Four of these stand under each phase of a transformer. They carry both coils, keep them concentric and insulate them from the steel frame; the outer coil is at 10 kV.

Radii are from the centre of the coils' rounded end, heights from the frame's flange:
- inner coil 113 to 155, outer coil 192 to 250, undersides at 75, on a 5 mm soft pad;
- from height 90 the inner coil's tape reaches 156.5;
- between them a barrier sheet, 174 to 177, lower edge at 75, which must be held upright;
- a 10 mm spring pin, up to 10.8 wide at its free end, stands 16 out of the flange at radius 175;
- the flange is only 55 wide and runs at 42° to the support, whose middle line it crosses from radius 127 to 209.

The coils come down by crane, and the outer one grows slightly when hot. Each support takes about 5.5 kN. Room: radius 100 to 275, 80 wide, less the core, which begins 33 behind the flange's inner edge and rises up to 15 above the flange. 3600 a year.

One piece has to be spacer, insulator and locator, so I cast it in epoxy; 3600 a year justify a mould. It runs from radius 113 to 260 and is 60 wide. The pad's seat is at height 70. Its inner corner passes the core by 3. Both ends overhang the flange, so only about 4500 mm² of the foot bears, and 5.5 kN is 1.2 MPa there. Even if all of it stood on the outer coil's farthest corner, 50 beyond the flange's edge, it would bend the section over that edge, about 88 x 70 mm, with less than 4 MPa. Cast epoxy carries both easily.

A 15 mm lip outside the outer coil starts at radius 252, which leaves 2 mm for casting tolerance and heat. Its top opens by 4 mm to lead the coil in.

Between the coils stands a tab from 157 to 189, 36 wide and 19 high. It clears the inner coil by 2 and the outer by at least 2.5. A curved groove in it takes the barrier with 0.4 play on each side, and its floor stays 3 below the barrier's edge.

Underneath, a socket 18 deep drops over the pin. Made 10.5 wide, to suit the pin's nominal 10, it would be up to 0.3 too tight for the free end. So it is 11.3 at its floor, 0.5 more than the widest pin, and opens by 1° a side to 11.9 at its mouth, to come off the mould's core. The other walls have 1° of draft too, and the mould parts at the top of the lip.

The model, in CadQuery:

```python
"""Bottom block."""

import math
import cadquery as cq

CHANNEL_H = 140
CHANNEL_B = 55
POST_H = 60
LOWER_Z = CHANNEL_B + POST_H + CHANNEL_H / 2
SEAT_Z = LOWER_Z + CHANNEL_H / 2
COIL_Z = 330
COIL_R = 250
BARRIER_R, BARRIER_T = 177, 3
LV_R = 113
BLOCK_W = 60
BLOCK_FROM = LV_R
BLOCK_TO = 260
BLOCK_EDGE_R = 3
BLOCK_DRAFT = 1
PAD_T = 5
BOTTOM_BLOCK_H = COIL_Z - PAD_T - SEAT_Z
LIP_H, LIP_PLAY, LIP_LEAD_IN = 15, 2, 4  # the play takes the casting's tolerance and its growth when hot
TAB_FROM, TAB_TO, TAB_W, TAB_H, TAB_R, TAB_LEAD_IN, GROOVE_DEPTH, GROOVE_PLAY = 157, 189, 36, 19, 5, 3, 17, 0.4
PRESS_R = 175
BLOCK_PIN_FREE_D = 10.8  # the spring pin 10 at its free end, at most
BLOCK_PIN_SOCKET = 18
MOULDED_PLAY = 0.5


def coil_room(corners):
    """A ring of that section (radius, z) about the centre of the coil's arc, as a block sees it."""
    return (
        cq.Workplane("YZ", origin=(-PRESS_R, 0, 0))
        .polyline(corners)
        .close()
        .revolve(360, (0, 0), (0, 1))
    )


def led_in(radius, floor, top, lead_in):
    """The corners (radius, z) up a drafted wall whose top is chamfered; the wall leans outward, or inward if lead_in is negative."""
    knee = top - abs(lead_in)
    lean = math.copysign(knee - floor, lead_in) * math.tan(math.radians(BLOCK_DRAFT))
    return [(radius, floor), (radius + lean, knee), (radius + lean + lead_in, top)]


def rounded_rect(length, width, radius):
    return cq.Sketch().rect(length, width).vertices().fillet(radius)


def block(height):
    """The pad's seat is z = 0 and the pin stands at the origin. The lip holds the HV coil, the tab parts the coils, and its groove takes the barrier."""
    # The mould parts at the top of the lip
    inset = height * math.tan(math.radians(BLOCK_DRAFT))  # the size is nominal at the seat
    body = (
        cq.Workplane("XY", origin=((BLOCK_FROM + BLOCK_TO) / 2 - PRESS_R, 0, -height))
        .placeSketch(rounded_rect(BLOCK_TO - BLOCK_FROM - 2 * inset, BLOCK_W - 2 * inset, BLOCK_EDGE_R - inset))
        .extrude(height + LIP_H, taper=-BLOCK_DRAFT)
        .cut(coil_room([(0, 0), *led_in(COIL_R + LIP_PLAY, 0, LIP_H, LIP_LEAD_IN), (0, LIP_H)]))
    )
    tab = (
        cq.Workplane("XY", origin=((TAB_FROM + TAB_TO) / 2 - PRESS_R, 0, 0))
        .placeSketch(rounded_rect(TAB_TO - TAB_FROM, TAB_W, TAB_R))
        .extrude(TAB_H, taper=BLOCK_DRAFT)
        .faces(">Z")
        .edges()
        .chamfer(TAB_LEAD_IN)
    )
    outer = led_in(BARRIER_R + GROOVE_PLAY, TAB_H - GROOVE_DEPTH, TAB_H, TAB_LEAD_IN)
    inner = led_in(BARRIER_R - BARRIER_T - GROOVE_PLAY, TAB_H - GROOVE_DEPTH, TAB_H, -TAB_LEAD_IN)
    return body.union(tab).cut(coil_room(outer + inner[::-1]))


# The socket clears the pin's free end at its floor, and opens toward its mouth
floor_r = (BLOCK_PIN_FREE_D + MOULDED_PLAY) / 2
mouth_r = floor_r + BLOCK_PIN_SOCKET * math.tan(math.radians(BLOCK_DRAFT))
socket = (
    cq.Workplane("XZ", origin=(0, 0, -BOTTOM_BLOCK_H))
    .polyline([(0, 0), (mouth_r, 0), (floor_r, BLOCK_PIN_SOCKET), (0, BLOCK_PIN_SOCKET)])
    .close()
    .revolve(360, (0, 0), (0, 1))
)

result = block(BOTTOM_BLOCK_H).cut(socket)
```
